A hand-closed cap that pushes four insulated wires down onto cutting forks in a network jack. Datum: the hinge axis and the middle of the wire row, mm.

- Hinge: a lug 2.1 wide with a 1.8 stub standing out 0.75 on each side. The cap is fitted from above and must open at least 150 degrees.
- Wires: up to 1.3 thick, lying across the row at 6.3, 10.1, 13.9 and 17.7 ahead of the axis. Their tops must end 1.2 below it. They come in from the left; the trimmed ends point right.
- Forks: 0.4 thick, 2.6 along the row, tops 0.9 above the axis.
- Posts between the wires: 3.7 wide, tops 1.8 above the axis. Wire slots are 1.5 wide inside; at both faces of the posts, lips 0.4 thick narrow them to about 0.7 and leave 2.9 between them.
- Shoulder right of the posts, on which the cap shuts: 2.9 below the axis, and 0.4 higher from 8.2 to 15.8 ahead.
- Front post: a bead on each flank, 0.45 proud, 1.6 below the axis and 19.9 to 20.7 ahead, to keep the cap shut.
- Room when shut: 4.1 above the axis, 4.7 to the left, 3.7 to the right.
- Thumb force up to 50 N. The wires must stay visible. V-0.
- 500,000 a year.

Seeing the wires decides the material: clear polycarbonate, V-0, from a polished injection mould, with walls near 1.05.

Four pushers hang from the roof, 1.05 thick to run inside the wire slots. Each is slit by about 0.6, so it presses on both sides of the fork. The wire nearest the hinge is met first. With the thumb over the last wire, 17.7 from the axis, leverage at the first is 17.7 / 6.3 = 2.8.

The right skirt is notched for the wire ends. The rear flanks of three notches are raked 25 degrees, so they swing past the ends.

At the hinge, two cheeks with 2.04 eyes must each spring 0.63 over the stubs. A slot through the roof, ending 3.8 ahead of the axis, frees them to do so.

The last notch runs up to the roof and leaves the front of each skirt as a catch. It rides 0.3 aside over its bead. A lip, 6 long and 1.2 out on the left, takes a fingernail for opening.

The part in CadQuery (millimetres):

```python
"""Right cap. About the middle of its row; the outer skirt lies toward +x.

Ahead is +y and up is +z. The hinge axis lies at y = -33.1, z = 11.9, not at the origin.
"""

from math import cos, radians, sin, tan
import cadquery as cq

DRAFT, SHUT_OFF, PLAY = 0.5, 3, 0.05  # edges along which the mould's halves shut on each other lean by SHUT_OFF
LEAN = tan(radians(SHUT_OFF))
CORNER_R = 0.5
BLOCK_END = -30.8
SHOULDER_Z = 9
STEP_H = 0.4
POST_W = 3.7
POST_END = -29.3
WIRE_PITCH = 3.8
WIRE_Z = 9.4
WIRE_D = 1.3
WIRE_Y = [-26.8 + n * WIRE_PITCH for n in range(4)]
STEP_Y = (WIRE_Y[1] - WIRE_PITCH / 2, WIRE_Y[2] + WIRE_PITCH / 2)
PIVOT_Y = -33.1
PIVOT_Z = 11.9
HINGE_W = 2.1
STUB_D = 1.8
FORK_TOP = 12.8
CAP_W, CAP_WALL, CAP_TOP, CAP_FRONT, CAP_BACK = 6.1, 1.05, 15.9, -13.4, -30.2
EYE_R = 2
CAP_PLAY = 0.12
PUSHER_W, PUSHER_T, PUSHER_GAP, PUSH_Z, WIRE_NOTCH, NOTCH_RAKE = 2.65, 1.05, 0.56, WIRE_Z + WIRE_D, 1.4, 25
LIP_L, LIP_OUT, LIP_Y = 6, 1.2, -16.7
CHEEK_GAP, ROOF_Z = HINGE_W / 2 + CAP_PLAY, CAP_TOP - CAP_WALL
TOE_END = -12.3
TOE_Z = 10
ROOF_FRONT = CAP_FRONT - (ROOF_Z - TOE_Z) * LEAN


def band(z, width, low, high, x=0):
    """A rectangle at height z, centred across x, from low to high."""
    return cq.Workplane("XY", origin=(x, (low + high) / 2, z)).rect(width, abs(high - low))


def symmetric(half):
    return [*half, *[(-x, y) for x, y in reversed(half)]]


def cap_blank():
    """The hood, and behind it the narrower pair of cheeks."""
    cheek = CHEEK_GAP + CAP_WALL + PLAY
    back = PIVOT_Y - EYE_R - 1
    foot = (CAP_W + 0.05) / 2
    top = foot - (CAP_TOP - SHOULDER_Z) * tan(radians(DRAFT))
    hood = (
        cq.Workplane("XZ", origin=(0, TOE_END, 0))
        .polyline(symmetric([(foot, SHOULDER_Z), (top, CAP_TOP)]))
        .close()
        .extrude(TOE_END - back)
        .edges("|Y and >Z")
        .fillet(CORNER_R)
    )
    plan = (
        cq.Workplane("XY", origin=(0, 0, SHOULDER_Z - 1))
        .polyline(symmetric([(cheek, back), (cheek, CAP_BACK - 1.1), (CAP_W, CAP_BACK + 3), (CAP_W, 0)]))
        .close()
        .extrude(CAP_TOP, taper=DRAFT)
    )
    return hood.intersect(plan)


def cap_side():
    """The side view: eye, step over the shoulder, toe, leaning front, sloping back."""
    below, step = SHOULDER_Z - 0.4, SHOULDER_Z + STEP_H + 0.1
    eye = [(PIVOT_Y + EYE_R * cos(radians(a)), PIVOT_Z + EYE_R * sin(radians(a))) for a in (130, 200, 270)]
    return (
        cq.Workplane("YZ")
        .moveTo(*eye[0])
        .threePointArc(eye[1], eye[2])
        .polyline(
            [(CAP_BACK, PIVOT_Z - EYE_R), (POST_END + 0.5, below), (STEP_Y[0] - 0.6, below),
             (STEP_Y[0] - 0.1, step), (STEP_Y[1] + 0.1, step), (STEP_Y[1] + 0.6, below), (0, below),
             (0, TOE_Z), (CAP_FRONT, TOE_Z), (ROOF_FRONT, ROOF_Z),
             (ROOF_FRONT, CAP_TOP + 0.4), (CAP_BACK + 0.7, CAP_TOP + 0.4)],
            includeCurrent=True,
        )
        .close()
        .extrude(CAP_W, both=True)
    )


def wire_notches(places, top, r, rake=SHUT_OFF):
    height = top - SHOULDER_Z
    foot = WIRE_NOTCH + height * (tan(radians(rake)) - LEAN)
    notches = cq.Sketch()
    for y in places:
        front, rear = y + WIRE_NOTCH / 2, y - WIRE_NOTCH / 2
        notches = notches.polygon([
            (front - foot, SHOULDER_Z),
            (front, SHOULDER_Z),
            (front - height * LEAN, top),
            (rear + height * LEAN, top),
            (front - foot, SHOULDER_Z),
        ])
    return notches.vertices(">Y").fillet(r)


def cap_cores():
    """What is hollowed out of the right cap from below."""
    # room for the posts
    posts = band(SHOULDER_Z, POST_W + 2 * CAP_PLAY + 0.06, CAP_BACK, 0).extrude(ROOF_Z - SHOULDER_Z, taper=DRAFT)
    # the inner skirt ends on the wires, the outer one is notched for them, with raked rear flanks that swing past them
    inner = band(SHOULDER_Z, CAP_W, BLOCK_END, WIRE_Y[-1], x=-CAP_W / 2).extrude(PUSH_Z - SHOULDER_Z, taper=SHUT_OFF)
    outer = (
        cq.Workplane("YZ")
        .placeSketch(wire_notches(WIRE_Y[:-1], PUSH_Z - PLAY, 0.6, NOTCH_RAKE))
        .extrude(CAP_W)
    )
    # the last notch runs up to the roof, and frees the end of each skirt as a catch
    last = (
        cq.Workplane("YZ")
        .placeSketch(wire_notches(WIRE_Y[-1:], ROOF_Z, 0.4))
        .extrude(CAP_W, both=True)
    )
    return posts.union(inner).union(outer).union(last)


cap = cap_blank().intersect(cap_side()).cut(cap_cores())

# room for the hinge lug, open through the roof so that the cheeks spring over the stubs; eyes
lug_room = (
    cq.Workplane("XY", origin=(0, PIVOT_Y - EYE_R, SHOULDER_Z))
    .box(2 * CHEEK_GAP, POST_END - (PIVOT_Y - EYE_R), CAP_TOP - SHOULDER_Z, centered=(True, False, False))
    .edges("|Z and >Y")
    .fillet(CORNER_R)
)
eyes = (
    cq.Workplane("YZ")
    .center(PIVOT_Y, PIVOT_Z)
    .circle(STUB_D / 2 + CAP_PLAY)
    .extrude(CAP_W, both=True)
)
cap = cap.cut(lug_room).cut(eyes)

# a slit pusher presses each wire in, on both sides of its fork
pushers = (
    cq.Workplane("XY", origin=(0, 0, ROOF_Z))
    .pushPoints([(0, y) for y in WIRE_Y])
    .rect(PUSHER_W + 0.07, PUSHER_T + 0.07)
    .extrude(-(ROOF_Z - PUSH_Z), taper=DRAFT)
)
slit = band(PUSH_Z, PUSHER_GAP + 0.04, POST_END, 0).extrude(FORK_TOP + 0.3 - PUSH_Z, taper=DRAFT)
cap = cap.union(pushers).cut(slit)

# finger lip
lip = (
    cq.Workplane("XY", origin=(CORNER_R - CAP_W / 2, LIP_Y, ROOF_Z))
    .ellipse(LIP_OUT + CORNER_R, LIP_L / 2)
    .extrude(CAP_WALL)
)
result = cap.union(lip)
```
